One shaft carries the drive of a knee exerciser from a gear wheel on the far side to a chain sprocket on each side, and 1,000 are needed a year. From the machine's middle plane, bearings of 12 mm bore sit at 149 to 155 mm on both sides and sprocket hubs at 155 to 166 mm; the gear wheel's hub follows on the far side at 166 to 177 mm. All hubs have 12 mm bores with keyways for 4 mm keys. The wheel brings in up to 16.7 N m, half of which goes to each sprocket, and each sprocket drives its knee through a further 3:1; the two knees must stay within 1° of each other. A circuit board lies 171 mm out on the near side and a cover 181 mm out on the far side.

The main question is wind-up, since the near sprocket is driven through the whole shaft. With 8.3 N m over 321 mm a 12 mm bar twists 0.9°, which the 3:1 chain cuts to 0.3° at the knee. That leaves most of the 1° for keyways and chains.

I use ground, hardened shaft bar, so the bearing seats come finished. Only the ends are faced and grooved and the keyways cut. Both keyways lie on one line and are milled in one set-up, because they time the two knees.

The near keyway takes a 10 mm key. The far one takes a single 20 mm key through sprocket and wheel together. The wheel's part is the hardest-worked spot, with 16.7 N m / 6 mm = 2.8 kN.

Circlip grooves of 11.5 mm hold the hubs with 0.15 mm of float. The ends stand 168.6 mm out on the near side and 179.6 mm on the far side, clear of board and cover.

The model, in build123d:

```python
"""Cross shaft."""

import math
from build123d import *

TIGHT = 0.02  # holes for dowels, bearings and keys are this much under size


def polar(r, angle, about=(0, 0)):
    return about[0] + r * math.cos(math.radians(angle)), about[1] + r * math.sin(math.radians(angle))


def bearing_to(point, start=(0, 0)):
    return math.degrees(math.atan2(point[1] - start[1], point[0] - start[0]))


CHAIN_Y = 160.5
HUB_L = 11
HUB_FLOAT = 0.15
SHAFT_D = 12
SHAFT_GROOVE = 11.5
CLIP_SLOT = 1.1
SHAFT_END = 1.3
SHAFT_CHAMFER = 0.4
KEY_W, KEY_SINK, KEYS = 4, 2.5, (10, 20)  # DIN 6885


def normals(circles):
    """The outward direction of each straight that runs anticlockwise from one circle (x, y, r) to the next; a negative radius is a hollow."""
    return [bearing_to(b, a) - math.degrees(math.acos((a[2] - b[2]) / math.dist(a[:2], b[:2]))) for a, b in zip(circles, circles[1:] + circles[:1])]


UP = (Align.CENTER, Align.CENTER, Align.MIN)


def joined(arcs):
    """The face inside arcs that straight lines join."""
    points, edges = [p for arc in arcs for p in arc[:3]], []
    if sum(a.cross(b).Z for a, b in zip(points, points[1:] + points[:1])) < 0:
        arcs = [arc[2::-1] for arc in reversed(arcs)]
    for arc, following in zip(arcs, arcs[1:] + arcs[:1]):
        if (arc[0] - arc[2]).length > 1e-6:
            edges.append(Edge.make_three_point_arc(*arc[:3]))
        if (arc[2] - following[0]).length > 1e-6:
            edges.append(Edge.make_line(arc[2], following[0]))
    return Face(Wire(edges))


def wrapped(circles, inset=0):
    """The outline that runs anticlockwise round circles (x, y, r); a negative radius is a hollow."""
    circles = [(x, y, r - inset) for x, y, r in circles]
    outward, arcs = normals(circles), []
    for k, (*centre, r) in enumerate(circles):
        sweep = (outward[k] - outward[k - 1]) % 360 - 360 * (r < 0)
        arcs.append([Vector(*polar(r, outward[k - 1] + sweep * share, centre)) for share in (0, 0.5, 1)])
    return joined(arcs)


def slot(start, end, width):
    """A round-ended slot along x, by its overall ends."""
    return wrapped([(start + width / 2, 0, width / 2), (end - width / 2, 0, width / 2)])


def groove(shaft_d, groove_d, z, width):
    """A circlip groove, upward from z."""
    extrude(Face(Wire.make_circle(shaft_d / 2), [Wire.make_circle(groove_d / 2)]).moved(Pos(0, 0, z)), width, dir=(0, 0, 1), mode=Mode.SUBTRACT)


HUB_Y = CHAIN_Y - HUB_L / 2
SHAFT_CLIPS = (HUB_Y + HUB_L + HUB_FLOAT, -HUB_Y - 2 * HUB_L - HUB_FLOAT)  # near, far
SHAFT_ENDS = (SHAFT_CLIPS[0] + CLIP_SLOT + SHAFT_END, SHAFT_CLIPS[1] - CLIP_SLOT - SHAFT_END)
SHAFT_KEYS = [(CHAIN_Y, KEYS[0]), (-HUB_Y - HUB_L, KEYS[1])]  # middle, length


def key_seat(z, length, floor=SHAFT_D / 2 - KEY_SINK, width=KEY_W):
    return Plane((floor, 0, z), x_dir=(0, 0, 1), z_dir=(1, 0, 0)) * slot(-length / 2, length / 2, width - TIGHT)


def keyway(*seat):
    extrude(key_seat(*seat), KEY_W, mode=Mode.SUBTRACT)


with BuildPart() as shaft:
    with Locations((0, 0, SHAFT_ENDS[1])):
        Cylinder(SHAFT_D / 2, SHAFT_ENDS[0] - SHAFT_ENDS[1], align=UP)
    chamfer(shaft.edges().filter_by(GeomType.CIRCLE), SHAFT_CHAMFER)
    for z in (SHAFT_CLIPS[0], SHAFT_CLIPS[1] - CLIP_SLOT):
        groove(SHAFT_D + 1, SHAFT_GROOVE, z, CLIP_SLOT)
    for z, length in SHAFT_KEYS:
        keyway(z, length)

result = shaft.part
```
